Wet hands push two battery packs blind into a vehicle's stern; this part leads them onto their plugs. Datum: hull axis and the docked packs' front faces.

- Packs: 43 wide, 66 high, 160 mm long, 0.86 kg, centred 23.25 mm to each side, undersides 38 mm down.
- Shelf: 88 mm wide, top 40 mm down, with a 2 mm pad. Beams under it have outer faces 44 mm out and M4 threads 48 mm down, at 34 and 70 mm aft.
- Panel plugs: bodies 34 x 18 mm, 12 mm up on the packs' centre lines; flanges 8 mm ahead of the datum, tapping screws 14 mm above and below.
- A bulkhead 106 mm aft has an opening 99 mm wide, from 43.5 below to 33.5 mm above the axis. Assembly pushes it forward with about 10 N; back it up.

Landing shock is 5 g. One a year.

Two tunnels, flares, plug seats and side cheeks in one piece suit PA12 printing.

Each tunnel is 44.5 mm wide for a 43 mm pack, with 3 mm outer walls and a 2 mm web between. The last 10 mm flare outwards, so a pack finds its way in unseen. The end wall stops it; at 5 g a pack pushes with 0.86 x 9.81 x 5 = 42 N. Round the plugs this wall is 8 mm thick, to hold the tapping screws.

Cheeks reach down over the beams and take four M4 screws. They have no side play on the 88 mm shelf, so a wide shelf spreads them slightly; I accept that for a dock that can't shift.

Two lugs on the roof stand 0.3 mm ahead of the bulkhead and back it up. Outside, the dock is 97 mm wide and 32.5 mm above the axis, so it passes the opening. Windows in sides and roof save powder.

CAD program (CadQuery, mm):

```python
"""Battery dock. Two tunnels with flared mouths lead the packs onto their inlets; the end wall stops them. y runs from that wall."""

import cadquery as cq

CLEAR = {3: 3.4, 4: 4.5, 5: 5.5, 6: 6.6}
SPIGOT_L = 24
SEAT_Y = 124
CAP_END = SEAT_Y + SPIGOT_L
PRINT_GAP = 0.3
BAR = 10
RING_T = 5
SHEET = 3
BEAM_X, BEAM_Z = 39, -48
DECK_W = 2 * BEAM_X + BAR
DECK_Z = BEAM_Z + BAR / 2 + SHEET
RACK_Y = CAP_END + RING_T
STERN_BEAM_L = 108
BATTERY_SIZE, BATTERY_Y, BATTERY_PLAY = (43, 160, 66), 235, 1.5
BATTERY_NOSE_Z = 12
CUSHION_T = 2
BATTERY_Z, BATTERY_FACE = DECK_Z + CUSHION_T, BATTERY_Y - BATTERY_SIZE[1] / 2
DOCK_L, DOCK_WALL, DOCK_WEB, DOCK_END, DOCK_FLARE, DOCK_BOLT = 135, 3, 2, 8, (2, 10), 36
DOCK_LUG = (8, 10, 6)  # two on the dock's roof back the bulkhead while assembly pushes it forward
BATTERY_X = (DOCK_WEB + BATTERY_PLAY + BATTERY_SIZE[0]) / 2
DOCK_X = DOCK_WEB / 2 + BATTERY_PLAY + BATTERY_SIZE[0] + DOCK_WALL
DOCK_TOP = BATTERY_Z + BATTERY_SIZE[2] + BATTERY_PLAY + DOCK_WALL
INLET_SIZE, INLET_FLANGE, INLET_BOLT = (34, 24, 18), (34, 3, 36), 14
SCREW_PILOT = 2.3  # for the 2.9 tapping screws in printed pieces


def mirrored(x, y):
    return [(-x, y), (x, y)]


def block(x, y, z):
    """A box between the given limits."""
    size = [abs(b - a) for a, b in (x, y, z)]
    return cq.Workplane().box(*size).translate(tuple(sum(span) / 2 for span in (x, y, z)))


DOCK_BOLTS = (DOCK_BOLT, STERN_BEAM_L - DOCK_BOLT)  # along a stern beam

inside, roof, (flare, flare_l) = DOCK_X - DOCK_WALL, DOCK_TOP - DOCK_WALL, DOCK_FLARE
bolts = [RACK_Y + y - BATTERY_FACE for y in DOCK_BOLTS]
(lug_w, lug_l, lug_h), lug_face = DOCK_LUG, RACK_Y + STERN_BEAM_L - BATTERY_FACE - PRINT_GAP

dock = block((-DOCK_X, DOCK_X), (-DOCK_WALL, DOCK_L), (DECK_Z, DOCK_TOP)).edges("|Y").edges(">Z").fillet(1)
dock = dock.union(
    block((-DOCK_X, DOCK_X), (-DOCK_END, 0), (BATTERY_NOSE_Z - INLET_FLANGE[2] / 2, BATTERY_NOSE_Z + INLET_FLANGE[2] / 2))
)
tunnel = [(DOCK_WEB / 2, 0), (inside, 0), (inside, DOCK_L - flare_l), (inside + flare, DOCK_L), (DOCK_WEB / 4, DOCK_L), (DOCK_WEB / 2, DOCK_L - flare_l)]
for side in (-1, 1):
    dock = (
        dock.cut(
            cq.Workplane("XY", origin=(0, 0, DECK_Z))
            .polyline([(side * x, y) for x, y in tunnel])
            .close()
            .extrude(roof - DECK_Z)
        )
        .union(block((side * DECK_W / 2, side * DOCK_X), (bolts[0] - BAR, bolts[1] + BAR), (BEAM_Z - BAR / 2, DECK_Z + 1)))
        .union(block((side * (inside - lug_w), side * inside), (lug_face - lug_l, lug_face), (DOCK_TOP, DOCK_TOP + lug_h)))
    )

roof_flare = (
    cq.Workplane("YZ")
    .polyline([(DOCK_L - flare_l, roof), (DOCK_L, roof - flare_l), (DOCK_L, roof + flare)])
    .close()
    .extrude(inside, both=True)
)
deck = block((-DECK_W / 2, DECK_W / 2), (0, DOCK_L), (DECK_Z, BATTERY_Z + PRINT_GAP))
side_windows = (
    cq.Workplane("YZ")
    .center(DOCK_L / 2 - 3, (BATTERY_Z + roof) / 2)
    .rarray(56, 1, 2, 1)
    .rect(44, 40)
    .extrude(DOCK_X, both=True)
    .edges("|X")
    .fillet(12)
)
roof_windows = (
    cq.Workplane("XY", origin=(0, 0, roof))
    .pushPoints(mirrored(BATTERY_X, DOCK_L / 2 - 3))
    .slot2D(100, 26, 90)
    .extrude(DOCK_WALL)
)
inlets = (
    cq.Workplane("XZ")
    .pushPoints(mirrored(BATTERY_X, BATTERY_NOSE_Z))
    .rect(INLET_SIZE[0] + 2 * PRINT_GAP, INLET_SIZE[2] + 2 * PRINT_GAP)
    .extrude(DOCK_END, both=True)
)
inlet_screws = (
    cq.Workplane("XZ")
    .pushPoints([p for z in (-INLET_BOLT, INLET_BOLT) for p in mirrored(BATTERY_X, BATTERY_NOSE_Z + z)])
    .circle(SCREW_PILOT / 2)
    .extrude(DOCK_END)
)
beam_bolts = (
    cq.Workplane("YZ")
    .pushPoints([(y, BEAM_Z) for y in bolts])
    .circle(CLEAR[4] / 2)
    .extrude(DOCK_X + 1, both=True)
)
for tool in (roof_flare, deck, side_windows, roof_windows, inlets, inlet_screws, beam_bolts):
    dock = dock.cut(tool)

result = dock
```
